Upper half of the block that joins a quadcopter's motor to its arm; 8,000 a year. Datum: motor axis and arm axis, x outward, z up.

- Motor: four M3 or M4 screws on diagonals, circles of 19 to 30 mm, 6 mm shaft end. It lifts with 49 N. Three 4 mm wires leave its inboard side and enter the arm.
- Arm: 18 mm tube ending at x = -35, with a 5 x 12 mm slot in its top at x = -45.
- Lower half: meets this part at z = 0, but lies 0.5 mm lower inboard of x = -26, save for two heels 1.5 mm wide at y = ±16, from x = -56 to -38, which lie 0.2 mm lower and stop the ears as the screws draw up. It has M3 nuts at (-42, ±12.3) and (-52, ±12.3), and sends 2.9 mm thread-forming screws up at (0, ±13) through recesses 5.1 mm wide and 1.2 mm deep.
- A plate 2 mm thick and 29.6 mm square, notched round (0, ±13), takes the motor screws' heads. Its top lies at z = 10.6.

Outdoor use.

A hollow shell with a seat, a wire way and half a clamp in one is a moulding's work. I choose PA6-GF30 with 2.4 mm walls and 1 degree of draft, open at the bottom.

The seat lies at z = 13, so 2.4 mm of nylon is pressed between motor and plate. Four diagonal slots of 4.2 mm cover every circle from 19 to 30 mm, and a 6.5 mm hole clears the shaft. A 13.5 mm outlet at x = -21 takes the wires down into the tube's mouth.

The inboard end grips the tube, and a key in its roof fills the slot and sets the angle. Ears 8.5 mm tall carry four M3 heads. If this half alone held the motor and pivoted about its inner end at x = -59, the outer two screws would see about 73 N each.

Two 6 mm bosses, joined to the side walls, take the thread-forming screws. Spigots 1 mm high on them centre the lower half.

The part in build123d (millimetres):

```python
"""Motor mount."""

import functools
import math
from build123d import *

M3_CLEAR = 3.4
M4_SLOT = 4.2
PILOT, PILOT_POINT = 2.3, 1.2  # cored holes of the thread-forming screws
TUBE_D = 18
TUBE_TIP = -35
KEYWAY_L, KEYWAY_W, KEYWAY_INSET = 12, 5, 10  # the slot in the tube's top: length, width, and its middle from the tube's end
KEY_TIGHT, KEY_END_PLAY, KEY_H, KEY_LEAD = 0.04, 0.2, 1.9, 0.3  # the key fills the slot from flank to flank
DRAFT, PIN_DRAFT, SHUT_DRAFT = 1, 0.5, 3
WALL = 2.4
COLLAR_R = TUBE_D / 2 + WALL
BORE_LEAD, BORE_LEAD_H = 0.3, 2.5  # the bore opens toward the split, so that it can't nip the tube
MOUNT_HALF, MOUNT_END = 18.5, 19.5
MOUNT_CHAMFER, MOUNT_CORNER_R, MOUNT_EDGE_R = 5, 4, 1.5
SEAT_H, TRAY_H = 13, 7
BLEND_X, BLEND_L, NECK_END = -22, 17, -59
BLEND_END_HALF, BLEND_END_R = 10, 9  # the shoulders run out inside the collar
BORE_END, CONE_TIP_R = -32, 2  # the collar closes in a cone behind the tube
EAR_X, EAR_L, EAR_HALF, EAR_R = -47, 21, 17, 1.5
UPPER_EAR = 8.5
PINCH_PITCH, PINCH_Y = 10, 12.3
PINCH_SCREWS = [(EAR_X + i * PINCH_PITCH / 2, y) for i in (1, -1) for y in (PINCH_Y, -PINCH_Y)]
HEAD_SEAT_D, HEAD_SEAT = 5.9, 5.2
EAR_CORE_D, EAR_CORE_H = 3, 3.6
MOTOR_CIRCLES = (19, 30)  # standard motor bolt circles from 19 to 30 mm, M3 or M4
SHAFT_HOLE = 6.5
OUTLET_X, OUTLET_W, OUTLET_R = -21, 13.5, 5.5
BASE_SCREW_Y, BASE_BOSS, BASE_PILOT_DEPTH = 13, 6, 9.5
BASE_SCREWS = [(0, BASE_SCREW_Y), (0, -BASE_SCREW_Y)]
SPIGOT_D = 5
SPIGOT_H = 1
SPIGOT_TAPER = 5
UP = (Align.CENTER, Align.CENTER, Align.MIN)
FLIP = Rot(180, 0, 0)


def tan(degrees):
    return math.tan(math.radians(degrees))


def symmetric(half):
    """A whole outline from its +x half."""
    return half + [(-x, y) for x, y in reversed(half)]


def post(foot_d, height, draft=DRAFT):
    """A round boss or core pin that stands on z = 0 and narrows upward."""
    return Solid.make_cone(foot_d / 2, foot_d / 2 - height * tan(draft), height)


def motor_slots(circles, width):
    """Four diagonal slots, from one bolt circle to another."""
    with BuildSketch(mode=Mode.PRIVATE) as slots:
        with PolarLocations(sum(circles) / 4, 4, 45):
            SlotCenterToCenter((circles[1] - circles[0]) / 2, width)
    return slots.sketch


def tube_seat(start, end, split_z, key_x):
    """The room of the tube in half a clamp, eased at the split, with a key left hanging from its crown."""
    radius = TUBE_D / 2
    with BuildPart(mode=Mode.PRIVATE) as key:
        with BuildSketch(Plane.XY.offset(radius - KEY_H)):
            with Locations((key_x, 0)):
                SlotOverall(KEYWAY_L - KEY_END_PLAY, KEYWAY_W + KEY_TIGHT)
        extrude(amount=2 * KEY_H)
        chamfer(key.edges().group_by(Axis.Z)[0], KEY_LEAD)
    with BuildPart(mode=Mode.PRIVATE) as seat:
        with BuildSketch(Plane.YZ.offset(start)):
            Circle(radius)
            Polygon(*symmetric([(radius + BORE_LEAD, split_z), (radius - 2 * BORE_LEAD, split_z + BORE_LEAD_H)]), align=None)
        extrude(amount=end - start)
        add(key.part, mode=Mode.SUBTRACT)
    return seat.part


def pilot_pin(depth):
    """The cored hole of a thread-forming screw, from z = 0 upward."""
    straight = depth - PILOT_POINT
    with BuildPart(mode=Mode.PRIVATE) as pin:
        add(post(PILOT, straight, PIN_DRAFT))
        with Locations((0, 0, straight)):
            Cone(PILOT / 2 - straight * tan(PIN_DRAFT), PILOT / 4, PILOT_POINT, align=UP)
    return pin.part


def mount_section(x, half, height, radius):
    with BuildSketch(Plane.YZ.offset(x), mode=Mode.PRIVATE) as section:
        Trapezoid(2 * half, height, 90 - DRAFT, align=(Align.CENTER, Align.MIN))
        fillet(section.vertices().group_by(Axis.Y)[-1], radius)
    return section.sketch


def mount_head(height, inset=0):
    """Half of the mount's head, whose shoulders curve in to the collar; with inset, the room inside it."""
    half, end, edge = MOUNT_HALF - inset, MOUNT_END - inset, MOUNT_EDGE_R - inset / 4
    corner = MOUNT_CHAMFER - inset * (2 - math.sqrt(2))
    first, last = (half, height, edge), (BLEND_END_HALF - inset, BLEND_END_HALF - inset, BLEND_END_R - inset)
    with BuildPart(mode=Mode.PRIVATE) as head:
        with BuildSketch() as plan:
            Polygon((NECK_END, -half), (end - corner, -half), (end, corner - half), (end, half - corner), (end - corner, half), (NECK_END, half), align=None)
            fillet(plan.vertices().filter_by(lambda v: v.X > 0), MOUNT_CORNER_R - inset / 2)
        extrude(amount=height, taper=DRAFT)
        fillet(head.edges().group_by(Axis.Z)[-1], edge)
        split(bisect_by=Plane.YZ.offset(BLEND_X))
        sections = []
        for t in (0, 0.25, 0.5, 0.75, 1):
            ease = t * t * (2 - t)
            sections.append(mount_section(BLEND_X - t * (BLEND_L - inset / 2), *(a + (b - a) * ease for a, b in zip(first, last))))
        loft(sections)
    return head.part


def mount_body(height, ear):
    """Head, collar and ears of either half of the mount."""
    collar_end = BORE_END + (COLLAR_R - TUBE_D / 2) / 2
    with BuildPart(mode=Mode.PRIVATE) as body:
        with BuildSketch(Plane.YZ.offset(NECK_END)):
            Circle(COLLAR_R)
        extrude(amount=collar_end - NECK_END)
        with Locations(Plane.YZ.offset(collar_end)):
            Cone(COLLAR_R, CONE_TIP_R, COLLAR_R, align=UP)
        split(bisect_by=Plane.XY)
        split(bisect_by=Plane((NECK_END, 0, 0), z_dir=(1, 0, -tan(SHUT_DRAFT))))
        add(mount_head(height))
        with BuildSketch():
            with Locations((EAR_X, 0)):
                RectangleRounded(EAR_L, 2 * EAR_HALF, EAR_R)
        extrude(amount=ear, taper=DRAFT)
    return body.part


def mount_room(height, split_z):
    """The hollow of either half: the tube's seat, which opens into the head."""
    with BuildPart(mode=Mode.PRIVATE) as room:
        add(tube_seat(NECK_END, BORE_END, split_z, TUBE_TIP - KEYWAY_INSET))
        with Locations(Plane.YZ.offset(BORE_END)):
            Cone(TUBE_D / 2, CONE_TIP_R, TUBE_D / 2, align=UP)
        add(mount_head(height, WALL))
    return room.part


@functools.cache
def motor_mount_skin():
    with BuildPart(mode=Mode.PRIVATE) as skin:
        add(mount_body(SEAT_H, UPPER_EAR))
        with Locations(*[(x, y, HEAD_SEAT) for x, y in PINCH_SCREWS]):
            add(post(HEAD_SEAT_D, COLLAR_R, -DRAFT), mode=Mode.SUBTRACT)
    return skin.part


ceiling = SEAT_H - WALL
with BuildPart() as mount:
    add(motor_mount_skin())
    add(mount_room(ceiling, 0), mode=Mode.SUBTRACT)
    # Bosses for the base's screws, in one with the wall, with spigots that set the two halves to each other
    with Locations(*BASE_SCREWS):
        add(post(BASE_BOSS, ceiling, -DRAFT))
    with BuildSketch(Plane.XY.offset(ceiling)):
        with GridLocations(0, BASE_SCREW_Y + MOUNT_HALF - WALL / 2, 1, 2):
            Rectangle(SPIGOT_D, MOUNT_HALF - WALL / 2 - BASE_SCREW_Y)
    extrude(amount=-ceiling, taper=DRAFT)
    with Locations(*[Pos(x, y) * FLIP for x, y in BASE_SCREWS]):
        add(post(SPIGOT_D, SPIGOT_H, SPIGOT_TAPER))
    with Locations(*[(x, y, -SPIGOT_H) for x, y in BASE_SCREWS]):
        add(pilot_pin(BASE_PILOT_DEPTH), mode=Mode.SUBTRACT)
    # Motor seat and wire outlet
    with BuildSketch(Plane.XY.offset(SEAT_H)):
        Circle(SHAFT_HOLE / 2)
        add(motor_slots(MOTOR_CIRCLES, M4_SLOT))
        with Locations((OUTLET_X, 0)):
            RectangleRounded(OUTLET_W, OUTLET_W, OUTLET_R)
    extrude(amount=TRAY_H - SEAT_H, taper=-DRAFT, mode=Mode.SUBTRACT)
    # Ears
    with Locations(*PINCH_SCREWS):
        add(post(M3_CLEAR, HEAD_SEAT, PIN_DRAFT), mode=Mode.SUBTRACT)
    with Locations((EAR_X, PINCH_Y), (EAR_X, -PINCH_Y)):
        add(post(EAR_CORE_D, EAR_CORE_H), mode=Mode.SUBTRACT)

result = mount.part
```
